Three upright cranks swirl the platform of a shaking incubator at up to 300 rpm. This part carries cranks and motor under the chamber, where drips may fall. Origin: underside, below the orbit's centre; y rearward, z up.

- Crank axes: (0, −80) and (±110, 90), parallel. Each has a 6001 bearing (28 × 8) from z 8 and a 6002 (32 × 9) ending at z 40, under a cap with M4 screws at x ±21.5 from the axis.
- The cranks share a 182 N side load that turns with them. Vertical loads: rear 150 N up each, front 460 N down.
- Motor: 60 mm across, at (0, 90), from z 3 to 40, adjustable ±4 mm in y. Its plate takes M6 screws at (±55, 90), z 40.
- Speed sensor: M3 screws at (102, 39) and (118, 39), z 40.
- Floor holes for M6: (±125, −100), (±60, 125).
- Cross-members leave y −121 to 145.
- Above z 26, a weight sweeps 31 to 112 mm from the front axis.
- 800 a year.

Three bearing wells, two motor pillars and a sensor pillar must stand in fixed relation, so I cast them in one piece with the bed. Iron also adds useful weight under a shaking platform: the bed alone is about 690 cm³ × 7.2 g/cm³ = 5.0 kg.

The bed is 290 × 260 × 10 mm and leaves 3 mm to each cross-member. Walls have 2° of draft, and the wells and pillars have 4 mm root radii.

The underside is milled first. From it all three wells are bored in one set-up, which keeps the axes parallel. The 28 mm bearing drops through the upper seat and a 29.5 mm relief, so both seats are bored from above. They are 0.02 mm under size, because a load that turns makes a loose outer ring creep.

The wells are 54 mm across at the top. That leaves 3.5 mm of iron either side of the cap's threads and clears the swinging weight. The motor's 76 mm opening leaves 4 mm at the end of its adjustment. Paint protects against spills.

The model, in CadQuery:

```python
"""Drive base. With stock on its machined faces, this is the casting."""

from math import radians, tan
import cadquery as cq

CRANK_XY = ((0, -80), (-110, 90), (110, 90))
BED, BED_Y, BED_T, BED_R, CAST_DRAFT, CAST_R = (290, 260), 12, 10, 15, 2, 4
WELL_D, WELL_H, WELL_FLOOR, WELL_HOLE, PILLAR_D, MOTOR_HOLE = 54, 40, 8, 25, 20, 76
BEARING_D = 32
NARROW = 9
LOWER_D, LOWER_W, RELIEF_D = 28, 8, 29.5  # bearing 6001, which drops through the upper seat to its own
SEAT_D, LOWER_SEAT_D, LEAD_IN = BEARING_D - 0.02, LOWER_D - 0.02, 0.5  # seats N7, as the load runs round the outer rings
CAP_PITCH = 43
MOTOR_Y = 90
PILLAR_X = 55
SENSOR_XY, SENSOR_PITCH, SENSOR_PILLAR_D = (110, 39), 16, 26
BED_SCREWS = [(s * x, y) for x, y in ((125, -100), (60, 125)) for s in (-1, 1)]  # beside the cross-members
CAP_SCREWS = [(x + s * CAP_PITCH / 2, y) for x, y in CRANK_XY for s in (-1, 1)]
PILLAR_SCREWS = [(s * PILLAR_X, MOTOR_Y) for s in (-1, 1)]
SENSOR_SCREWS = [(SENSOR_XY[0] + s * SENSOR_PITCH / 2, SENSOR_XY[1]) for s in (-1, 1)]
BED_THREADS = ((CAP_SCREWS, 4, 10), (PILLAR_SCREWS, 6, 14), (SENSOR_SCREWS, 3, 8))  # places, size, depth


def pierce(body, places, d, top, depth):
    return body.cut(cq.Workplane(origin=(0, 0, top)).pushPoints(places).circle(d / 2).extrude(-depth))


stock = 0

rise = WELL_H + stock - BED_T
slope = tan(radians(CAST_DRAFT))
outline = cq.Sketch().rect(*[size + 2 * stock * slope for size in BED]).vertices().fillet(BED_R)
bed = (
    cq.Workplane(origin=(0, BED_Y, -stock))
    .placeSketch(outline)
    .extrude(BED_T + stock, taper=CAST_DRAFT)
)
bed = bed.cut(
    cq.Workplane(origin=(0, MOTOR_Y, -stock))
    .circle(MOTOR_HOLE / 2 - stock * slope)
    .extrude(BED_T + stock, taper=-CAST_DRAFT)
)
for places, d in ((CRANK_XY, WELL_D), (PILLAR_SCREWS, PILLAR_D), ((SENSOR_XY,), SENSOR_PILLAR_D)):
    bed = bed.union(
        cq.Workplane(origin=(0, 0, BED_T))
        .pushPoints(places)
        .circle(d / 2 + (WELL_H - BED_T) * slope)
        .extrude(rise, taper=CAST_DRAFT)
    )
bed = (
    bed.edges("%CIRCLE")
    .filter(lambda e: e.IsClosed() and abs(e.Center().z - BED_T) < 0.1 and e.radius() < WELL_D / 2 + 2)
    .fillet(CAST_R)
)

if stock:  # the wells are cast hollow, to keep their walls even
    for x, y in CRANK_XY:
        core = cq.Solid.makeCone(WELL_HOLE / 2 - 2, WELL_HOLE / 2, WELL_H + 2 * stock, cq.Vector(x, y, -stock))
        bed = bed.cut(cq.Workplane(obj=core))
else:
    # each bearing's bore has a lead-in at its top
    lower_top = WELL_FLOOR + LOWER_W
    bore = (
        cq.Workplane("XZ")
        .polyline([
            (0, 0),
            (WELL_HOLE / 2, 0),
            (WELL_HOLE / 2, WELL_FLOOR),
            (LOWER_SEAT_D / 2, WELL_FLOOR),
            (LOWER_SEAT_D / 2, lower_top - LEAD_IN),
            (LOWER_SEAT_D / 2 + LEAD_IN, lower_top),
            (RELIEF_D / 2, lower_top),
            (RELIEF_D / 2, WELL_H - NARROW),
            (SEAT_D / 2, WELL_H - NARROW),
            (SEAT_D / 2, WELL_H - LEAD_IN),
            (SEAT_D / 2 + LEAD_IN, WELL_H),
            (0, WELL_H),
        ])
        .close()
        .revolve(360, (0, 0, 0), (0, 1, 0))
    )
    for x, y in CRANK_XY:
        bed = bed.cut(bore.translate((x, y, 0)))
    bed = pierce(bed, BED_SCREWS, 6, BED_T, BED_T)
    for places, d, depth in BED_THREADS:
        bed = pierce(bed, places, d, WELL_H, depth)

result = bed
```
